Design the floor and socket panel of the connector box behind a robot's base; 1,500 a year. Positions are from the robot's upright axis, heights from the base flange that it lies on.

- Two M8 threads in the flange: 395 behind, 160 to either side. M6 earth thread: 395 behind, 125 to the right.
- The base's rear wall, 374 behind, has an opening 270 wide that starts at flange level, with 10 mm corner radii. Inside, a loop of cables lies up to 181 ahead of the axis and some 156 to the right, and slides about over the floor's edges as the robot turns. A bought rubber guard grips these edges, 10 deep, from 120 behind the axis forward. The loop's clamp has two M6 screws, 195 behind, 38 to either side.
- An electronics box, 160 × 208, takes M5 screws from below at 430 and 515 behind, 97 to either side.
- A hood, 368 wide inside, leaves the back open from 572 behind at height 6 to 462 behind at height 279.
- Sockets: two need 36 × 112 cut-outs with M4 screws on 32 × 130; one needs a 20 mm hole with M4 on 28 × 28.

One sheet can be both floor and panel, so the sockets, electronics and cable clamp go together on the bench and slide into the base as a unit.

It is 3 mm S235, laser-cut and bent once. The floor is 366 mm wide in the box, 1 mm clear of the hood on each side. From 380 mm behind the axis it narrows to a 246 mm tongue, which runs through the opening to 200 mm ahead and carries the cable loop. The loop slides over the tongue's laser-cut edges, so the rubber guard must be on them before the cables go in. The opening's corner radii leave only 250 mm at the flange, so the tongue has 2 mm clear on each side; at 256 mm it would ride up on them by 0.5 mm. The tongue's front corners have a 15 mm radius to spare the cables.

The panel bends up by 112°, leaning forward 22° like the hood's open back, and is 288 mm long. The two large sockets sit side by side, 152 mm between centres and 150 mm up, well above the electronics box. The round one sits above them. The bend's inside radius is one thickness.

The part in CadQuery (millimetres):

```python
"""Connector tray."""

import math
import cadquery as cq

SHEET, BOX_HALF, BOX_BACK, BOX_LEAN, PANEL_LONG, TRAY_FRONT, TRAY_STEP, TONGUE_HALF = 3, 184, -560, 22, 288, 200, -380, 123  # the opening's corner radii leave the tongue 125 to either side
POWER_AT, DATA_AT = [(150, -76), (150, 76)], (235, 110)  # up the panel, across it
POWER_CUT, POWER_SCREWS, DATA_CUT, DATA_SCREWS = (36, 112), (32, 130), 20, (28, 28)  # size 24 B housing and M23 flange socket
CASE_HALF = 104
CASE_END = 14
TRAY_CLAMP, EARTH_AT = (-195, 0), (-395, -125)
TONGUE_CORNER = 15
CLAMP_SCREWS = 76
TRAY_HALF = BOX_HALF - 1


def four(at, size):
    return [(at[1] + u * size[1] / 2, at[0] + v * size[0] / 2) for u in (-1, 1) for v in (-1, 1)]


# base with its tongue
base = (
    cq.Workplane("XY")
    .polyline([
        (BOX_BACK, -TRAY_HALF),
        (TRAY_STEP, -TRAY_HALF),
        (TRAY_STEP, -TONGUE_HALF),
        (TRAY_FRONT, -TONGUE_HALF),
        (TRAY_FRONT, TONGUE_HALF),
        (TRAY_STEP, TONGUE_HALF),
        (TRAY_STEP, TRAY_HALF),
        (BOX_BACK, TRAY_HALF),
    ])
    .close()
    .extrude(SHEET)
    .edges("|Z and >X")
    .fillet(TONGUE_CORNER)
)

base_holes = [
    ([(-395, s * 160) for s in (-1, 1)], 9),
    ([(TRAY_CLAMP[0], TRAY_CLAMP[1] + s * CLAMP_SCREWS / 2) for s in (-1, 1)] + [EARTH_AT], 6.6),
    ([(x, s * (CASE_HALF - CASE_END / 2)) for x in (-515, -430) for s in (-1, 1)], 5.5),
]
for spots, d in base_holes:
    base = base.cut(cq.Workplane("XY").pushPoints(spots).circle(d / 2).extrude(SHEET))

# connector panel, drawn flat
windows = (
    cq.Workplane("XY")
    .pushPoints([(across, up) for up, across in POWER_AT])
    .rect(POWER_CUT[1], POWER_CUT[0])
    .extrude(SHEET)
    .edges("|Z")
    .fillet(2)
)
screws = [spot for at in POWER_AT for spot in four(at, POWER_SCREWS)] + four(DATA_AT, DATA_SCREWS)
panel = (
    cq.Workplane("XY")
    .moveTo(0, PANEL_LONG / 2)
    .rect(2 * TRAY_HALF, PANEL_LONG)
    .extrude(SHEET)
    .cut(windows)
    .cut(cq.Workplane("XY").pushPoints(screws).circle(4.5 / 2).extrude(SHEET))
    .cut(cq.Workplane("XY").moveTo(DATA_AT[1], DATA_AT[0]).circle(DATA_CUT / 2).extrude(SHEET))
)

# the bend has an inside radius of one thickness
angle = 90 + BOX_LEAN
bend = (
    cq.Workplane("YZ", origin=(BOX_BACK, 0, 0))
    .moveTo(0, SHEET / 2)
    .rect(2 * TRAY_HALF, SHEET)
    .revolve(angle, (0, 2 * SHEET), (1, 2 * SHEET))
)

# panel folded up at the end of the bend
sin, cos = math.sin(math.radians(angle)), math.cos(math.radians(angle))
folded = cq.Plane(
    origin=(BOX_BACK - 2 * SHEET * sin, 0, 2 * SHEET * (1 - cos)),
    xDir=(0, 1, 0),
    normal=(sin, 0, cos),
)
panel = cq.Workplane(obj=panel.val().moved(cq.Location(folded)))

result = base.union(bend).union(panel)
```
